On a metronome the player sets the tempo by sliding a weight until its top edge meets a mark on this strip. The strip lies on a flat board behind the parked pendulum rod, parallel to it. Heights are measured along the rod from its pivot. For n beats a minute the edge stands at h = √(L²/4 + R) − L/2 + 6.8 mm, with L = 9810/[πn/60 · (1.0069 + (4.3/n)²)]² and R = (1202L − 78550)/8.85. Marks are needed at 40 to 60 in twos, to 72 in threes, to 120 in fours, to 144 in sixes and to 208 in eights. The board is free from h = 20.5 to 140, open below, and at least 22 mm wide; the weight passes about 1.4 mm in front of it. Two 1 mm round-head nails with 2.4 mm heads are available. Indoor use, read at arm's length, 2,000 a year.

Working the formula out puts 208 at 28.1 mm and 40 at 131.3 mm, so the marks span 103 mm. A strip 121.5 mm long starting at 17.5 mm holds them all with some margin at both ends; its lowest 3 mm hang past the board's edge.

The marks crowd at the slow end: 40 and 42 are only 1.0 mm apart. I therefore place ticks alternately left and right, which doubles the spacing on each side. Each is 3 mm long and 0.3 mm wide, and starts from a long line.

Between the two long lines a 4.7 mm band stays blank. It takes the two 1.1 mm nail holes, so no nail head covers a tick.

The strip is cream ABS sheet, 20 mm wide and 0.8 mm thick, which leaves about 0.6 mm to the passing weight; the nails' heads are about as high, so their clearance is to be tested. Outline and 0.3 mm deep lines are cut from one file, so ticks, numbers and nail holes keep their places without a printing tool.

Without numbers the player could not tell which of the 39 ticks is which tempo. Each tick therefore has its number beside it, toward the strip's outer edge. The number stands on the tick's level, so that the weight, seen square on, does not hide it. The parked rod leans 1.7° to one side, though, and near the top it covers the strip from about 1.8 to 5.8 mm off the middle. That hides about six of the slowest ticks on that side, which lie 2.5 to 5.5 mm off. There the weight's edge is set to the foot of the number, which starts 6.8 mm off and stays in sight. Ticks on one side are 2.0 mm apart at the closest, so the numbers are 1.6 mm high. That is small: at 600 mm it spans 9 minutes of arc, where normal sight can just read 5.

Three figures are 3.0 mm wide, and 10 − 2.5 − 3 = 4.5 mm is free beside each tick. A 15 mm strip would leave only 7.5 − 2.5 − 3 = 2.0 mm, which is 1.0 mm too little. The figures are made of straight strokes 0.2 mm wide, and all lines are filled with black paint.

CAD program (CadQuery, mm):

```python
"""Scale. y runs up the strip from its lower end, which lies 17.5 mm along the rod from the pivot; the strip's back is on z = 0."""

from math import cos, pi, radians, sin, sqrt
import cadquery as cq

LEAN = 12.5
BASE = 60
FOOT = 11
BOARD_DEPTH = 16.5
SIN = sin(radians(LEAN))
COS = cos(radians(LEAN))
SCALE_Z, SCALE_L, SCALE_W, SCALE_T, SCALE_PINS = 84.6, 121.5, 20, 0.8, (12.5, 63.5)
TICK_L, TICK_W, TICK_DEEP = 3, 0.3, 0.3  # all lines are cut equally deep and filled with black paint
RULES = (-2.5, 2.5)  # the two long lines that the ticks start from
FIGURE_W, FIGURE_H, FIGURE_LINE, FIGURE_PITCH = 0.8, 1.6, 0.2, 1.1
NUMBER_X = (RULES[1] + TICK_L + SCALE_W / 2) / 2  # midway between a tick's end and the strip's edge
# The figures' strokes: place across and up from a figure's middle, as shares of the way to its outermost strokes, and the figures that have the stroke
LEVEL = [(0, -1, "0235689"), (0, 0, "2345689"), (0, 1, "02356789")]
UPPER = [(-1, 0.5, "045689"), (1, 0.5, "01234789")]
LOWER = [(-1, -0.5, "0268"), (1, -0.5, "013456789")]
ROD_X = -36
STAFF_Z = 69
FLEX_AT = 11.3
MOMENT, INERTIA = 1202, 78250  # g mm below the rod's pivot and g mm2 about it, without the slider (the sliding weight)
SLIDER_G, SLIDER_DROP, SLIDER_INERTIA, AMPLITUDE = 8.85, 6.8, 300, 19  # its mass, its centre below its top edge, g mm2; degrees of swing
DRAG = 4.3  # the escapement slows the beat by the share (DRAG / tempo) squared
TEMPOS = [*range(40, 60, 2), *range(60, 72, 3), *range(72, 120, 4), *range(120, 144, 6), *range(144, 209, 8)]


def slope(z, depth=0):
    """How far up the case's leaning front, from its foot, height z lies, at a depth square to its outer face."""
    return (z - FOOT + depth * SIN) / COS


def mark(tempo):
    """Where the slider's top edge stands for a tempo: rate^2 = g (S - m r) / (I + m r^2), the rate in radians a second."""
    length = 9810 / (pi * tempo / 60 * (1 + radians(AMPLITUDE) ** 2 / 16 + (DRAG / tempo) ** 2)) ** 2
    rest = (length * MOMENT - INERTIA - SLIDER_INERTIA) / SLIDER_G
    return round(sqrt(length**2 / 4 + rest) - length / 2 + SLIDER_DROP, 2)


def scale_ticks():
    """Middles of the tempo ticks, to left and right in turn, level with the slider's top edge: the tempo is set while the rod is parked along the scale."""
    start = (BASE + ROD_X) * SIN + (STAFF_Z + FLEX_AT - FOOT) * COS - slope(SCALE_Z, BOARD_DEPTH)
    return [((-1) ** (k + 1) * (RULES[1] + TICK_L / 2), start + mark(tempo) - FLEX_AT) for k, tempo in enumerate(TEMPOS)]


def strokes(places):
    """Middles of the strokes at some places of the figures, in all numbers; each number stands on its tick's level."""
    return [
        (
            (NUMBER_X if x > 0 else -NUMBER_X) + (k - (len(str(tempo)) - 1) / 2) * FIGURE_PITCH + across * (FIGURE_W - FIGURE_LINE) / 2,
            y + FIGURE_H / 2 + up * (FIGURE_H - FIGURE_LINE) / 2,
        )
        for tempo, (x, y) in zip(TEMPOS, scale_ticks())
        for k, figure in enumerate(str(tempo))
        for across, up, figures in places
        if figure in figures
    ]


scale = (
    cq.Workplane("XY")
    .box(SCALE_W, SCALE_L, SCALE_T, centered=(True, False, False))
    .faces(">Z")
    .workplane(origin=(0, 0, 0))
    .pushPoints([(0, y) for y in SCALE_PINS])
    .hole(2 * 0.55)
    .pushPoints(scale_ticks())
    .rect(TICK_L, TICK_W)
    .cutBlind(-TICK_DEEP)
    .pushPoints([(x, SCALE_L / 2) for x in RULES])
    .rect(TICK_W, SCALE_L)
    .cutBlind(-TICK_DEEP)
    .pushPoints(strokes(LEVEL))
    .rect(FIGURE_W, FIGURE_LINE)
    .cutBlind(-TICK_DEEP)
    .pushPoints(strokes(UPPER))
    .rect(FIGURE_LINE, (FIGURE_H + FIGURE_LINE) / 2)
    .cutBlind(-TICK_DEEP)
    .pushPoints(strokes(LOWER))
    .rect(FIGURE_LINE, (FIGURE_H + FIGURE_LINE) / 2)
    .cutBlind(-TICK_DEEP)
)

result = scale
```
